Design the frame that closes the force loop of a hardness tester. Head and table are pushed apart by 49 kN on the test axis, x = y = 0; y runs back and z up from the cabinet top on which the frame stands.

- Table: rests at z = 230, from y = -70 to 245.
- Head rails: two, 34 wide, at x = ±90, their backs at y = 385, from z = 289 to 1,050. One needs a side locating edge.
- Feed screw: at y = 395; its bearing plate lies on top at z = 1,070.
- Behind the rails a nut bracket 96 wide and a cable chain 62 wide travel, back to y = 600. The bracket's underside comes down to z = 301.
- Feed motor: 80 square, at y = 588, hanging down to z = 871.
- Two cylinders under the table: 48 x 112 x 50 deep, at x = ±112.
- Covers leave x = ±138.5 at the foot, ±130 beside the rails, and y = 637 behind.

Twelve a year, indoors.

An L-shaped frame with a channel for the screw, ribs outside and thick flanges suits a sand casting in grey iron. A weldment would need many seams and stress relief before grinding.

The column is 260 mm wide and 235 deep, with 16 mm webs, 30 mm front flanges and a 20 mm back wall. It is open to the front, so the nut bracket can travel in its 114 mm channel. The channel's raw sill lies at z = 290, 11 mm below the bracket at its lowest; at z = 300 it would leave 1 mm, which is less than a sand casting holds. Under 49 kN x 512 mm = 25 kN·m, plus the direct pull, the straight column's front sees about 30 MPa. The inner knee, rounded by 40 mm, is the weak place: I estimate 73 MPa, to be tested.

Above z = 740 the back slopes in to y = 535, which clears the motor. Pockets in the foot take the cylinders.

One core forms channel and foot. The outline has 1.1 degrees of draft toward the sides, so the 7.5 mm of stock that machined faces get in the middle shrinks to 5 mm at x = ±130. With 5 mm in the middle, 2.5 mm would be left there, too little for a casting this long, and the master rail's shoulder would come out 3.6 mm high with a raw crest. The column's front gets 10.5 mm, because the shoulder's crest stands 4 mm proud of the rail seats: it keeps 5.1 mm, where 7.5 mm would leave it only 2.1 mm. Rail seats, table seat and top are ground; a 4 mm shoulder then locates the master rail.

CAD program (FreeCAD, mm):

```python
"""Stand."""

import math

import FreeCAD as App
import Part
from FreeCAD import Vector

X, Y, Z = Vector(1, 0, 0), Vector(0, 1, 0), Vector(0, 0, 1)
SIDES = (1, -1)


def mirrored(*points):
    """The points, and their images in x = 0."""
    return [(s * p[0], *p[1:]) for p in points for s in SIDES]


PITCH = {3: 0.5, 4: 0.7, 5: 0.8, 6: 1, 8: 1.25, 10: 1.5, 12: 1.75, 20: 2.5}
CLEARANCE = {3: 3.4, 4: 4.5, 5: 5.5, 6: 6.6, 8: 9, 10: 11, 12: 13.5}
CABINET_TOP = 700
FOOT_HALF = 140
STAND_HALF, STAND_FRONT, SEAT_Z, SEAT_BACK = 130, -70, 230, 240
COLUMN_FACE, COLUMN_BACK, COLUMN_TOP = 385, 620, 1070
COLUMN_FLANGE, COLUMN_WALL, KNEE_R = 30, 20, 40
NECK_BACK, NECK_Z = 535, (740, 860)  # the column's back slopes in between these heights, to clear the feed motor
CHANNEL_HALF, WEB_T, CAST_STOCK, DRAFT, CAST_FILLET = 57, 16, 7.5, 1.1, 4  # the stock at x = 0; draft takes 2.5 of it at the sides
FACE_STOCK, SILL_Z = 10.5, 290  # the column's front has more, for the shoulder's crest; the channel's sill lies 11 below the nut bracket's travel
STAND_BOLTS, STAND_PINS = mirrored((100, -30), (100, 578)), mirrored((100, 230))
RAIL_SEAT_Z, RAIL_SHOULDER = 269, 4
STAND_CLAMPS = [(0, 70), (120, 70), (250, 70), (250, 160), (450, 70), (560, 150), (560, 300), (470, 420), (470, 620), (470, 860), (470, 980)]  # y, z
CLAMP_HOLE = 6.6  # holes by which a large piece is screwed to the milling table
TABLE_BOLTS = mirrored((66, -20), (100, 135), (100, 195))
SHROUD_T, SHROUD_SCREWS = 1.5, [(100, 212), (225, 212)]
EDGING_SCREWS = [(398, z) for z in (120, 480, 780, 1010)]
CABLE_WAY_D = 22
WEB_WAY = (578, 650)
FLOOR_WAY_D, FLOOR_WAYS = 25, [(92, 500), (92, 545)]  # down into the cabinet on either side: the motors' cables, the signals
TEST_HEIGHT = 425
NOSE_Z = 1450
GUIDE_35 = dict(series="RG", width=34, rail=30, high=55, block=(70, 124), holes=50, screw=8, length=35, thread=12, sink=12, pitch=40)  # 105 kN static
GUIDE_X, CARRIAGE_Z, STOP_T = 90, (-20, 192), 20
TOP_BOLTS, TOP_PINS = mirrored((85, 425), (85, 465), (85, 505)), mirrored((112, 465))
FEED_SWITCHES = [(433, 304), (433, 813)]
CHAIN_ENDS = (-10, 590)
CHAIN_LINK = 30
CHAIN_SCREW_X = 14
ROLLER_D = 108
AXLE_Z = 1020
ROLLER_TOP = AXLE_Z + ROLLER_D / 2
ANVIL_TOP = ROLLER_TOP - 3
CYLINDER_X = 112
FEED_RANGE = [ANVIL_TOP - NOSE_Z, ANVIL_TOP + TEST_HEIGHT - NOSE_Z]
GUIDE_Z = [NOSE_Z - CABINET_TOP + z + travel + way * GUIDE_35["block"][1] / 2 for z, travel, way in zip(CARRIAGE_Z, FEED_RANGE, (-1, 1))]


def span(size):
    return size if isinstance(size, (tuple, list)) else (-size, size)


def block(x, y, z):
    """A box between limits; one number stands for plus and minus."""
    x, y, z = (sorted(span(v)) for v in (x, y, z))
    return Part.makeBox(x[1] - x[0], y[1] - y[0], z[1] - z[0], Vector(x[0], y[0], z[0]))


def outline(x, points, inset=0):
    """A wire at x through counter-clockwise corners (y, z) or (y, z, radius), drawn in by the inset."""
    corners = [Vector(x, p[0], p[1]) for p in points]
    joints = []
    for k, p in enumerate(points):
        before = (corners[k] - corners[k - 1]).normalize()
        after = (corners[(k + 1) % len(corners)] - corners[k]).normalize()
        inward = X.cross(before + after) * (1 / (1 + before.dot(after)))
        corner = corners[k] + inward * inset
        if len(p) > 2 and p[2]:
            turn = 1 if before.cross(after).dot(X) > 0 else -1
            reach = turn * (p[2] - turn * inset)
            centre = corner + inward * reach
            middle = Vector(inward).normalize()
            joints.append([centre - way * reach for way in (X.cross(before), middle, X.cross(after))])
        else:
            joints.append([corner])
    edges = []
    for k, joint in enumerate(joints):
        edges.append(Part.LineSegment(joints[k - 1][-1], joint[0]).toShape())
        if len(joint) == 3:
            edges.append(Part.Arc(*joint).toShape())
    return Part.Wire(edges)


def oblong(u, v, radius=0):
    (u0, u1), (v0, v1) = span(u), span(v)
    return [(u0, v0, radius), (u1, v0, radius), (u1, v1, radius), (u0, v1, radius)]


def prism(limits, points, taper=0):
    """Extrudes an outline in (y, z) along x, from the first limit to the second."""
    start, end = span(limits)
    if not taper:
        return Part.Face(outline(start, points)).extrude(X * (end - start))
    inset = abs(end - start) * math.tan(math.radians(taper))
    return Part.makeLoft([outline(start, points), outline(end, points, inset)], True, True)


def drilled(d, points, way, depth):
    return [Part.makeCylinder(d / 2, depth, Vector(*p), way) for p in points]


def tapped(size, points, way, depth, through=False):
    holes = drilled(size, points, way, depth)
    if not through:
        pitch = PITCH[size]
        holes += drilled(round((size - pitch) * 10) / 10, points, way, depth + 3 * pitch)
    return holes


def on_x(x, points):
    return [(x, y, z) for y, z in points]


def on_y(y, points):
    return [(x, y, z) for x, z in points]


def on_z(z, points):
    return [(x, y, z) for x, y in points]


def guide_holes(guide, ends):
    """Heights of a rail's screws, centred on its length."""
    count = int((ends[1] - ends[0] - 20) // guide["pitch"])
    return [sum(ends) / 2 + guide["pitch"] * (k - count / 2) for k in range(count + 1)]


def stop_holes(ends):
    return [ends[0] - STOP_T / 2, ends[1] + STOP_T / 2]


def stand_core(prints=0):
    """The channel for the feed screw and the energy chain, and the hollow of the foot."""
    top, bottom, front = COLUMN_TOP + CAST_STOCK + prints, -CAST_STOCK - prints, COLUMN_FACE - FACE_STOCK - prints
    back, neck, knee = COLUMN_BACK - COLUMN_WALL, NECK_BACK - COLUMN_WALL, COLUMN_FACE + COLUMN_FLANGE
    core = prism(CHANNEL_HALF, [(STAND_FRONT + 20, bottom), (back, bottom), (back, NECK_Z[0] - 6, 30), (neck, NECK_Z[1] - 6, 50), (neck, top), (front, top), (front, SILL_Z), (knee, SILL_Z, 10), (knee, SEAT_Z - 30, 30), (STAND_FRONT + 20, SEAT_Z - 30, 15)])
    sides = [e for e in core.Edges if abs(e.CenterOfMass.x) > CHANNEL_HALF - 1]
    return core.makeFillet(CAST_FILLET, [e for e in sides if bottom + 1 < e.CenterOfMass.z < top - 1 and (e.CenterOfMass.y > front + 1 or e.CenterOfMass.z < SEAT_Z)])


def stand_blank():
    """The casting before it is cored: an L of two webs with flanges and ribs, drawn sideways from x = 0."""
    face, back, top, web = COLUMN_FACE - FACE_STOCK, COLUMN_BACK + CAST_STOCK, COLUMN_TOP + CAST_STOCK, CHANNEL_HALF + WEB_T
    side = [(STAND_FRONT, -CAST_STOCK), (back, -CAST_STOCK), (back, NECK_Z[0] - 10.5), (NECK_BACK, NECK_Z[1], 30), (NECK_BACK, top), (face, top), (face, 278), (COLUMN_FACE + 3, 268), (COLUMN_FACE + 3, SEAT_Z - 6, KNEE_R),
            (SEAT_BACK + 12, SEAT_Z - 6), (SEAT_BACK, SEAT_Z + CAST_STOCK), (STAND_FRONT, SEAT_Z + CAST_STOCK)]
    front, rear, neck, ceiling = COLUMN_FACE + COLUMN_FLANGE, COLUMN_BACK - COLUMN_WALL, NECK_BACK - COLUMN_WALL, COLUMN_TOP - 42
    pockets = [*[oblong(y, (24, 196), 16) for y in ((STAND_FRONT + 22, 150), (168, COLUMN_FACE + 6), (front, rear))], *[oblong((front, rear), z, 12) for z in ((SEAT_Z - 6, 470), (488, NECK_Z[0] - 10))],
               [(front, NECK_Z[0] + 8, 12), (rear - 10, NECK_Z[0] + 8, 12), (neck, NECK_Z[1] - 6, 30), (neck, ceiling, 12), (front, ceiling, 12)]]
    blank = prism((0, STAND_HALF), side, taper=DRAFT)
    for pocket in pockets:
        room = prism((STAND_HALF, web), pocket, taper=2)
        floor = min(room.Faces, key=lambda f: f.CenterOfMass.x)
        blank = blank.cut(room.makeFillet(CAST_FILLET, floor.Edges))
    blank = blank.cut(prism((STAND_HALF, CYLINDER_X - 28), oblong((STAND_FRONT - 30, 68), (165, SEAT_Z + 30), 12), taper=2))  # room for the lift cylinder
    for y, z in SHROUD_SCREWS:
        blank = blank.fuse(prism((STAND_HALF, FOOT_HALF - SHROUD_T), oblong((y - 11, y + 11), (z - 11, z + 11), 6), taper=5))
    return blank.fuse(blank.mirror(Vector(0, 0, 0), X))


def make_stand():
    stand = stand_blank().cut(stand_core(10))
    stand = stand.common(block(FOOT_HALF, (STAND_FRONT, COLUMN_BACK), (0, COLUMN_TOP)))
    stand = stand.cut(block(FOOT_HALF, (STAND_FRONT, SEAT_BACK + 20), (SEAT_Z, SEAT_Z + 20)))
    # the rails' seats, with a shoulder for the master rail
    seats = block(FOOT_HALF, (COLUMN_FACE - 20, COLUMN_FACE), (RAIL_SEAT_Z - 4, COLUMN_TOP))
    seats = seats.cut(block((0, GUIDE_X - GUIDE_35["width"] / 2), (COLUMN_FACE - RAIL_SHOULDER, COLUMN_FACE), (0, COLUMN_TOP)))
    stand = stand.cut(seats)
    holes = [
        *drilled(10.02, on_z(0, STAND_PINS[:1]), Z, 12),
        *drilled(10.5, on_z(0, STAND_PINS[1:]), Z, 12),  # this dowel only stops it turning
        *tapped(12, on_z(0, STAND_BOLTS), Z, 26, through=True),
        *tapped(12, on_z(SEAT_Z, TABLE_BOLTS), -Z, 20.5),
        *tapped(12, on_z(COLUMN_TOP, TOP_BOLTS), -Z, 24),
        *drilled(8, on_z(COLUMN_TOP, TOP_PINS), -Z, 16),
        *tapped(8, on_y(COLUMN_FACE, mirrored(*[(GUIDE_X, z) for z in guide_holes(GUIDE_35, GUIDE_Z) + stop_holes(GUIDE_Z)])), Y, 19),
        *drilled(CLEARANCE[4], mirrored((CHAIN_SCREW_X, COLUMN_BACK, CHAIN_ENDS[1] - CHAIN_LINK / 2)), -Y, COLUMN_WALL),
        *drilled(FLOOR_WAY_D, on_z(0, mirrored(*FLOOR_WAYS)), Z, 26),
        *tapped(12, on_x(CHANNEL_HALF + WEB_T, FEED_SWITCHES), -X, WEB_T, through=True),
    ]
    for s in SIDES:
        holes += drilled(CLAMP_HOLE, on_x(s * (CHANNEL_HALF + WEB_T), STAND_CLAMPS), X * -s, WEB_T)
        holes += drilled(CABLE_WAY_D, on_x(s * (CHANNEL_HALF + WEB_T), [WEB_WAY]), X * -s, WEB_T)
        holes += tapped(6, on_x(s * STAND_HALF, EDGING_SCREWS), X * -s, 14)
        holes += tapped(4, on_x(s * (FOOT_HALF - SHROUD_T), SHROUD_SCREWS), X * -s, 11)
    return stand.cut(holes).removeSplitter()


result = make_stand()
Part.show(result)
```
